This is the face of a 24-port keystone patch panel for dry rooms, 30,000 a year. From the middle of its front (x right, y rearward, z up), M6 rack screws sit at x ±232.55, z ±15.9; outline 482.6 by at most 44.45, within x ±225 behind the ears; jack noses, 14.5 × 16 and 8.3 long, stand in sixes at 17.4 pitch about x ±53.5 and ±160.5 and swing up about y 8.5, z −8.2; 6 mm standoffs on its back, at x ±214.5, z 15.5 and −14.5, bring 3 N·m a side from the cables. The jacks' plate, y 8.5 to 10, has seven 4.5 mm tabs up and seven down at 67 pitch to z ±21.5, the lower ones with 2 mm shoulders to z −20.2 on their right; it enters 7.2 left and 1.5 low, lifts, slides right, then takes 50 N each way without rattle.

A folded channel in 1.5 mm S235 gives stiffness and something to hold the plate: its flanges are 12.6 mm deep and reach past it. At this volume it comes from a progressive die, then is powder coated.

Ports are 14.9 × 16.6 mm, because 0.08 mm of powder on each edge leaves 14.74 × 16.44. A nose swings on a radius of √(16² + 8.3²) = 18.0 mm and would catch the port's top edge, so a 0.9 mm chamfer behind that edge lets it in.

Each flange has seven stepped slots. The lower ones open rearward, since the plate enters low. They end in seats 1.8 mm wide; the inner five are offset 0.15 mm forward and back in turn, so the coat grips the plate. Behind the tightest lower seat a hook 2.3 mm deep remains: 50 × 2.65 / (1.5 × 2.3² / 6) is about 100 MPa.

Notches 3 mm wide end the bends before the ears.

The model, in build123d:

```python
"""Front plate."""

from build123d import *

T = 1.5  # this sheet, and the jacks' plate
FRONT_R = 1.2
CORNER_R, BREAK_R, SLOT_R = 3, 0.8, 0.5  # corners of outlines, of small steps, and of openings
COIN = 0.3  # coined edge break
WIDTH, HEIGHT = 482.6, 43.65
RACK_X, RACK_Z = 465.1, 31.75
EAR_SLOT_L, EAR_SLOT_W = 11.5, 7
STANDOFF_L = 7
GROUPS, GROUP_PITCH = 4, 107
PORTS, PORT_PITCH = 6, 17.4
PORT_W, PORT_H = 14.9, 16.6  # 0.16 less once coated
LEAD_IN = 0.9  # chamfer coined behind each port's top edge: the nose of a jack that is hooked on the sill swings in under it
LATCH_Y = T + STANDOFF_L  # face to retaining plate: the jack's nose ends just under the face
FLANGE_L = 441
FLANGE_D = 12.6
RELIEF_W, RELIEF_D = 3, 3
RELIEF_X = (FLANGE_L + RELIEF_W) / 2
TABS = 7
TAB_PITCH = 67
SEAT_L, SEAT_W = 5.3, 1.8  # narrow end of a stepped slot; it stops the tab when the openings are in line
WEAVE = (0, -1, 1, -1, 1, -1, 0)  # the inner seats bear on back and front in turn: their coat springs the plate, so it can't rattle
SLIDE, STEP = 7.2, 1.3  # length of the wide end, and how much wider it is
SCREW_X = 214.5


def row(count, pitch, middle=0):
    return [middle + (i - (count - 1) / 2) * pitch for i in range(count)]


GROUP_XS = row(GROUPS, GROUP_PITCH)
PORT_XS = [x for group in GROUP_XS for x in row(PORTS, PORT_PITCH, group)]
TAB_XS = row(TABS, TAB_PITCH)


def channel(width, depth, radius):
    """Section of a folded U: its back on the y axis, its legs toward +x."""
    with BuildSketch() as section:
        with Locations((depth, 0)):
            RectangleRounded(2 * depth, width, radius + T)
            RectangleRounded(2 * (depth - T), width - 2 * T, radius, mode=Mode.SUBTRACT)
            Rectangle(depth, width, align=(Align.MIN, Align.CENTER), mode=Mode.SUBTRACT)
    return section.sketch


def rims(part):
    """Edges between the cut faces of a stamping and the two sides of its sheet."""
    sides = [face for face in part.faces() if 2 * face.area > T * face.outer_wire().length]  # wider than the sheet is thick
    edges = [edge for face in sides for edge in face.edges()]
    return ShapeList(edge for edge in edges if edges.count(edge) == 1)


def stepped_slots(entry):
    """Corners of each slot of a flange; with an entry, the wide end opens to the rear instead of the front."""
    for x, weave in zip(TAB_XS, WEAVE):
        front, rear = row(2, SEAT_W, LATCH_Y + T / 2 + weave * (SEAT_W - T) / 2)
        mouth, end = row(2, SEAT_L, x)
        wide = [(mouth, rear), (mouth, FLANGE_D + 1), (mouth - SLIDE, FLANGE_D + 1), (mouth - SLIDE, front)] if entry else [
            (mouth - SLIDE, rear), (mouth - SLIDE, front - STEP), (mouth - STEP, front - STEP), (mouth, front)]
        yield [(end, front), (end, rear), *wide]


# Powder coated channel with two rack ears; origin in the middle of the face
with BuildPart() as plate:
    with BuildSketch(Plane.YZ):
        add(channel(HEIGHT, FLANGE_D, FRONT_R))
    extrude(amount=RELIEF_X, both=True)
    with BuildSketch(Plane.XZ):  # ears
        RectangleRounded(WIDTH, HEIGHT, CORNER_R)
        Rectangle(2 * RELIEF_X, HEIGHT, mode=Mode.SUBTRACT)
    extrude(amount=-T)
    with BuildSketch(Plane.XZ):  # bend reliefs, rack slots, ports
        with GridLocations(2 * RELIEF_X, HEIGHT, 2, 2):
            SlotOverall(2 * RELIEF_D, RELIEF_W, rotation=90)
        with GridLocations(RACK_X, RACK_Z, 2, 2):
            SlotOverall(EAR_SLOT_L, EAR_SLOT_W)
        with Locations([(x, 0) for x in PORT_XS]):
            RectangleRounded(PORT_W, PORT_H, SLOT_R)
    extrude(amount=-FLANGE_D, mode=Mode.SUBTRACT)
    fillet(plate.edges().filter_by(Axis.Z).group_by(Axis.Y)[-1], CORNER_R)
    at_reliefs = plate.edges().filter_by(Axis.Y).group_by(lambda e: abs(e.center().Z))[-1]
    fillet(at_reliefs.group_by(lambda e: abs(e.center().X))[1], BREAK_R)
    for side in (1, -1):  # stepped slots, those of the lower flange with entries
        with BuildSketch() as slots:
            for corners in stepped_slots(entry=side < 0):
                Polygon(*corners, align=None)
            fillet(slots.vertices(), SLOT_R)
        extrude(amount=side * HEIGHT, mode=Mode.SUBTRACT)
    flanges = plate.faces().filter_by(Plane.XY).filter_by(lambda f: f.area > FLANGE_L).sort_by(Axis.Z)
    seats = [e for f in flanges[1:3] for e in f.edges() if e.center().Y < FLANGE_D - 0.1 and abs(e.center().X) < SCREW_X]
    fillet([e for e in rims(plate) if e not in seats], COIN)  # round, for the powder; the tabs' seats stay square inside
    with BuildSketch(Plane.XZ.offset(-T)):  # lead-ins, which run out round the upper corners
        with Locations([(x, PORT_H / 2 - SLOT_R) for x in PORT_XS]):
            SlotOverall(PORT_W + 2 * LEAD_IN, 2 * (SLOT_R + LEAD_IN))
    extrude(amount=LEAD_IN + SLOT_R / 2, taper=45, mode=Mode.SUBTRACT)

result = plate.part
```
